In the propane circuit of a small laboratory cooler with a 130 W compressor, liquid at up to 25 bar must lose its pressure between the drier and the evaporator. Taking the floor of the drier's upright socket as datum, that socket is 2.1 mm in bore and 8 mm deep; the evaporator's socket, of the same bore and 7 mm deep, faces down with its floor 24 mm to the right and 68 mm higher. A bulkhead stands 12 mm in front of the line through both sockets, and 30 mm behind that line is free. The two sockets belong to units that are mounted separately and brought together at assembly; 4,000 circuits are built a year.

A long, narrow tube throttles the liquid without moving parts. I chose copper tube of 2 mm with a 0.6 mm bore, about 0.96 m long. Bore and length together set the flow, so the length has to be tuned on the first charged circuits.

The sockets are less than 75 mm apart, so nearly all of that length is wound up: 12 turns of 12 mm radius, which take 12 x 2π x 12 = 905 mm. The coil is 26 mm across and fits between bulkhead and compressor. Its pitch of 2.4 mm keeps the turns 0.4 mm apart, so they don't rub.

The turns have a radius of six tube diameters and the two end bends four, and with the 0.7 mm wall the bore stays round. A flattened spot would change the flow.

The ends come out straight, one down and one up, and fill their sockets for brazing. The coil is springy, so it also takes up any offset between the two units.

The part in build123d (millimetres):

```python
"""Capillary. The origin lies on the coil's axis; the floor of the drier's socket is at (-12, -12, 102), with x to the right, y to the rear and z up."""

from build123d import *

JOINT_Z = 170
CAPILLARY, CAPILLARY_D, CAPILLARY_WALL, CAPILLARY_LEG = dict(radius=12, pitch=2.4, turns=12, z=122), 2, 0.7, 12
CUT = Mode.SUBTRACT
Z = Vector(0, 0, 1)


def bent_path(points, radius):
    with BuildLine() as path:
        FilletPolyline(*points, radius=radius)
    return list(path.edges())


def coil_path(lead, tail, bend, radius, pitch, turns, z, start=90):
    """A helix about Z. Each end runs on level for its first number, then by the steps that follow."""
    helix = Pos(0, 0, z) * Rot(0, 0, start) * Edge.make_helix(pitch, pitch * turns, radius)
    ends = []
    for at, (length, *steps) in enumerate((lead, tail)):
        points = [helix @ at, helix @ at + Z.cross(helix @ at) / radius * length * (2 * at - 1)]
        for step in steps:
            points.append(Vector(*(old if new is None else new for old, new in zip(points[-1], step))))
        ends.append(bent_path(points, bend) if steps else [Edge.make_line(*points)])
    count = round(2 * turns)
    return Wire([*ends[0], *(helix.trim(k / count, (k + 1) / count) for k in range(count)), *ends[1]])


def capillary_path():
    return coil_path((CAPILLARY_LEG, (None, None, 102)), (CAPILLARY_LEG, (None, None, JOINT_Z)), 8, **CAPILLARY, start=270)


path = capillary_path()
d = CAPILLARY_D
wall = CAPILLARY_WALL

with BuildPart() as tube:
    with BuildSketch(Plane(path @ 0, z_dir=path % 0)):
        Circle(d / 2)
        if wall:
            Circle(d / 2 - wall, mode=CUT)
    sweep(path=path)

result = tube.part
```
